A gripper's base plate carries the drive below and the jaws' rail above. From its underside and the drive axis, y along the rail: a 26 x 5 bearing sits at z 2 to 7, held by a 1 mm retainer and a gear case with a 37 spigot up to z 1 and M2.5 screws at radius 22, at 45 degrees. A crank turns from z 8.7. The rail, 7 wide and 155 long, stands at z 14.2 with M2 screws at y ±37.5, ±52.5 and ±67.5; links pass it at -x on the far arm and +x on the near. Jaws stop at y ±69.5. The housing's room is 40 wide, its M3 screws at (-23.5, ±6) and (31.2, ±17.2). A sensor board rises to z 6 at x 30, and a ribbon 2.4 wide runs up beside the far rail. Each jaw puts 2.8 N m into the rail. Indoor use; 300 a year.

Bearing, rail and housing must keep their places to each other, so they share one piece, milled from 6061-T6. The drive's seats are cut from below; both rail seats are cut from above in one clamping, so they lie in one plane.

The plate is 8 thick: a 1 mm lip above the bearing, 5 for the bearing, and 2 for the retainer and part of the gear case's spigot. About 27 mm of metal remains across the axis, so 2.8 N m gives 2,800 / (27 × 8² / 6) = 10 MPa.

Each 26 mm arm carries a rib 6.2 high under the rail, with a 1 mm shoulder to align it. A 3.7 mm wall stands on one side only; the other stays open for the link, up to the end block that stops the jaw. On the far arm a 4.6 channel beside the rail takes the ribbon. The sensor's pocket reaches z 7 and leaves a 1 mm roof under the crank.

The model, in build123d:

```python
"""Deck."""

import functools
import math
from build123d import *

WIDTH = 160
OPENING = 98
LEAD_IN = 0.3  # chamfer on seats, spigots and seams
EDGE_R = 1  # blend on the outer edges
PILOT_PLAY = 0.04  # off the housing spigot all round; half of it between the rail and its shoulder
BEARING_PRESS = 0.01
PITCH = {1.2: 0.25, 2: 0.4, 2.5: 0.45, 3: 0.5}  # ISO metric coarse
CLEAR = {2: 2.4, 2.5: 2.9, 3: 3.4}  # clearance holes
BOSS_H = 8.5
COVER_T = 4
HOUSING_H = 41.5
HOUSING_W = 44
HOUSING_END = 36
HOUSING_CORNER_R = 2
HOUSING_WALL, ROOM_BACK, ROOM_POST_X, ROOM_NOSE_W = 2, 20.3, 27.5, 27
ROOM_BACK_R, ROOM_R, ROOM_POST_R = 6, 3.5, 2
CASE_SCREWS = [(x, side * y) for x, y in ((-23.5, 6), (31.2, 17.2)) for side in (-1, 1)]
DECK_D, DECK_T, ARM_W, ARM_CORNER_R, ARM_BLEND_R = 67, 8, 26, 3, 6
WALL_H, WALL_START, WALL_T, END_WALL_T, WALL_R = 12.5, 29, 3.7, 1.2, 0.5
SEAT_H, SEAT_EDGE, SEAT_BLEND_R = 6.2, 4.5, 4  # rib that carries the rail
SHOULDER_H, POCKET_R = 1, 2.1
LUG_D, LUG_H, LUG_AT, LUG_R = 9.4, 3.6, (-10.5, -25), 2
DECK_SPIGOT_H, DECK_LIP, DECK_OPENING = 1, 1, 24
CASE_BORE, DRIVE_BORE = (6, 3.3), (5, 2.7)  # counterbores
CHANNEL_W, CHANNEL_FLOOR, CHANNEL_ENDS = 4.6, 2, (12, 73.7)  # the ribbon rolls in it, between the rail and the far arm's wall
GROOVE_W, GROOVE_TOP, GROOVE_WAY = 3.4, 2.5, ((7.3, 19.8), (20, 19.8), (25, 14.8))  # leads it on under the deck; a plug passes where the two meet
SENSOR_POCKET = (5.4, 12, 7)  # takes the upper end of the sensor board
RAIL_W = 7
RAIL_PITCH = 15
RAIL_HOLES = 10
RAIL_THREAD = 4.5
LINK_W = 10
EAR_Y = 15.5
PRINT_PLAY = 0.2
OUTPUT_BEARING = (17, 26, 5)
RETAINER_T = 1
RING_SPIGOT_D = 37
RING_SPIGOTS = (1, 2)
DRIVE_SCREW_R = 22
BOARD_ARM_X = 29.6
Z_HOUSING = BOSS_H + COVER_T
Z_DECK = Z_HOUSING + HOUSING_H
Z_FLOOR = Z_DECK + DECK_T
Z_BEARING = Z_FLOOR - DECK_LIP - OUTPUT_BEARING[2]
STROKE = OPENING / 2
END_BLOCK_START = STROKE + EAR_Y + LINK_W / 2  # the open stop
RAIL_YS = [RAIL_PITCH * (k - (RAIL_HOLES - 1) / 2) for k in range(RAIL_HOLES)]
RAIL_SCREWS = [(0, y) for y in RAIL_YS if abs(y) > WALL_START]
CHANNEL_X, CHANNEL_Y = ARM_W / 2 - WALL_T - CHANNEL_W / 2, GROOVE_WAY[0][1] + (CHANNEL_W - GROOVE_W) / 2


def polar(radius, angle):
    return radius * math.cos(math.radians(angle)), radius * math.sin(math.radians(angle))


DRIVE_SCREWS = [polar(DRIVE_SCREW_R, 45 + 90 * k) for k in range(4)]
DOWN = (Align.CENTER, Align.CENTER, Align.MAX)


def under(z):
    """A plane that looks down, for holes that are drilled from below."""
    return Plane(origin=(0, 0, z), z_dir=(0, 0, -1))


def from_above(points, z):
    return [Location((x, y, z)) for x, y in points]


def pilot_depth(size, depth):
    """The tap drill goes three pitches deeper than the thread."""
    return depth + 3 * PITCH[size]


def tapped(size, depth):
    """A blind tapped hole at each of the current locations."""
    Cylinder(size / 2, depth, align=DOWN, mode=Mode.SUBTRACT)
    Cylinder((size - PITCH[size]) / 2, pilot_depth(size, depth), align=DOWN, mode=Mode.SUBTRACT)


def bore(diameter, depth, lead_in=0):
    """A flat-bottomed hole at each of the current locations."""
    Cylinder(diameter / 2, depth, align=DOWN, mode=Mode.SUBTRACT)
    if lead_in:
        Cone(diameter / 2, diameter / 2 + lead_in, lead_in, align=DOWN, mode=Mode.SUBTRACT)


def rim(part, z):
    """The outer edges of the largest flat face at that height."""
    return part.faces().filter_by(Plane.XY).filter_by_position(Axis.Z, z - 1e-4, z + 1e-4).sort_by(SortBy.AREA)[-1].outer_wire().edges()


def corners(sketch, *points):
    """The sketch's corners that lie nearest to the points."""
    return [sketch.vertices().sort_by_distance((x, y, 0))[0] for x, y in points]


def both_sides(x, y):
    return (x, y), (x, -y)


@functools.cache
def room_outline(inset=0.0):
    """The housing's inside, between its four screw posts."""
    back, side, post = inset - ROOM_BACK, HOUSING_W / 2 - HOUSING_WALL - inset, ROOM_POST_X - inset
    nose, end = ROOM_NOSE_W / 2 - inset, HOUSING_END - HOUSING_WALL - inset
    with BuildSketch() as outline:
        Polygon((back, -side), (post, -side), (post, -nose), (end, -nose), (end, nose), (post, nose), (post, side), (back, side), align=None)
        fillet(corners(outline, *both_sides(back, side)), ROOM_BACK_R - inset)
        fillet(corners(outline, *both_sides(post, side), *both_sides(end, nose)), ROOM_R - inset)
        fillet(corners(outline, *both_sides(post, nose)), ROOM_POST_R + inset)
    return outline.sketch


@functools.cache
def deck_outline():
    """A disc, two arms, and the lid of the housing's bulge."""
    with BuildSketch() as outline:
        Circle(DECK_D / 2)
        RectangleRounded(ARM_W, WIDTH, ARM_CORNER_R)
        RectangleRounded(HOUSING_END, HOUSING_W, HOUSING_CORNER_R, align=(Align.MIN, Align.CENTER))
        root = math.sqrt(DECK_D**2 - ARM_W**2) / 2
        bulge = math.sqrt(DECK_D**2 - HOUSING_W**2) / 2
        fillet(corners(outline, *both_sides(ARM_W / 2, root), *both_sides(-ARM_W / 2, root), *both_sides(bulge, HOUSING_W / 2)), ARM_BLEND_R)
    return outline.sketch


@functools.cache
def step_outline(step):
    """What stands on the far arm: the rail's "seat", its "shoulder", or the "wall" round the carriage."""
    side, end, inner, stop = ARM_W / 2, WIDTH / 2, ARM_W / 2 - WALL_T, WIDTH / 2 - END_WALL_T
    pocket, shoulder = [(-inner, stop), (inner, stop)], (RAIL_W + PILOT_PLAY) / 2
    inside, hollow, radius = {
        "seat": ([(-SEAT_EDGE, END_BLOCK_START), (-SEAT_EDGE, WALL_START)], [(-SEAT_EDGE, END_BLOCK_START)], SEAT_BLEND_R),
        "shoulder": ([(-inner, END_BLOCK_START), *pocket, (inner, END_BLOCK_START), (shoulder, END_BLOCK_START), (shoulder, WALL_START)], [*pocket, (inner, END_BLOCK_START)], POCKET_R),
        "wall": ([(-inner, END_BLOCK_START), *pocket, (inner, WALL_START)], pocket, POCKET_R),
    }[step]
    with BuildSketch() as outline:
        Polygon((side, WALL_START), (side, end), (-side, end), (-side, END_BLOCK_START), *inside, align=None)
        fillet(corners(outline, (side, end), (-side, end)), ARM_CORNER_R)
        fillet(corners(outline, (side, WALL_START)), WALL_R)
        fillet(corners(outline, *hollow), radius)
    return outline.sketch


@functools.cache
def lug_outline():
    with BuildSketch() as outline:
        with Locations(LUG_AT):
            Circle(LUG_D / 2)
        Rectangle(WIDTH, HOUSING_W + 2 * PRINT_PLAY, mode=Mode.SUBTRACT)
    return outline.sketch


def slot_along(points, width):
    """What a cutter of that width leaves along a chain of points."""
    with BuildSketch() as outline:
        for start, end in zip(points, points[1:]):
            SlotCenterPoint((Vector(start) + Vector(end)) / 2, end, width)
    return outline.sketch


@functools.cache
def groove_outline():
    return slot_along(GROOVE_WAY, GROOVE_W)


@functools.cache
def channel_outline(width=CHANNEL_W):
    return slot_along([(CHANNEL_ENDS[0], CHANNEL_Y), (CHANNEL_X, CHANNEL_Y), (CHANNEL_X, CHANNEL_ENDS[1])], width)


@functools.cache
def sensor_pocket():
    with BuildSketch() as outline:
        with Locations((BOARD_ARM_X, 0)):
            RectangleRounded(*SENSOR_POCKET[:2], POCKET_R)
    return outline.sketch


def raise_up(outline, low, high, mode=Mode.ADD):
    """Extrudes an outline between two heights."""
    return extrude(Pos(0, 0, low) * outline, high - low, dir=(0, 0, 1), mode=mode)


top = DECK_T + WALL_H
with BuildPart() as arms:  # here the upper edge stays square
    raise_up(deck_outline(), DECK_T / 2, DECK_T)
    Box(WIDTH, 2 * WALL_START, 4 * DECK_T, mode=Mode.SUBTRACT)
with BuildPart() as end:
    raise_up(step_outline("seat"), DECK_T, DECK_T + SEAT_H)
    raise_up(step_outline("shoulder"), DECK_T + SEAT_H, DECK_T + SEAT_H + SHOULDER_H)
    raise_up(step_outline("wall"), DECK_T + SEAT_H + SHOULDER_H, top)
    chamfer(rim(end, top), LEAD_IN)
with BuildPart() as lug:
    with Locations(LUG_AT):
        Cylinder(LUG_D / 2, LUG_H, align=DOWN)
    fillet(rim(lug, -LUG_H), LUG_R)
    raise_up(lug_outline(), -LUG_H, 0, Mode.INTERSECT)
with BuildPart() as deck:
    raise_up(deck_outline(), 0, DECK_T)
    fillet(rim(deck, 0) + rim(deck, DECK_T), EDGE_R)
    add(arms.part)
    with PolarLocations(0, 2):
        add(end.part)
    raise_up(room_outline(PILOT_PLAY), -DECK_SPIGOT_H, 0)
    chamfer(rim(deck, -DECK_SPIGOT_H), LEAD_IN)
    add(lug.part)
    with Locations(under(-DECK_SPIGOT_H)):
        bore(RING_SPIGOT_D, RING_SPIGOTS[1] + RETAINER_T, LEAD_IN)
    with Locations(under(Z_BEARING - Z_DECK)):
        bore(OUTPUT_BEARING[1] - BEARING_PRESS, OUTPUT_BEARING[2], LEAD_IN)
        bore(DECK_OPENING, DECK_T)
    raise_up(groove_outline(), -DECK_SPIGOT_H, GROOVE_TOP, Mode.SUBTRACT)
    raise_up(channel_outline(), CHANNEL_FLOOR, DECK_T + SEAT_H + SHOULDER_H, Mode.SUBTRACT)
    raise_up(sensor_pocket(), -DECK_SPIGOT_H, SENSOR_POCKET[2], Mode.SUBTRACT)
    for size, points, head in ((3, CASE_SCREWS, CASE_BORE), (2.5, DRIVE_SCREWS, DRIVE_BORE)):
        with Locations(from_above(points, DECK_T)):
            bore(CLEAR[size], DECK_T + DECK_SPIGOT_H)
            bore(*head)
    with Locations(from_above(RAIL_SCREWS, DECK_T + SEAT_H)):
        tapped(2, RAIL_THREAD)

result = deck.part
```
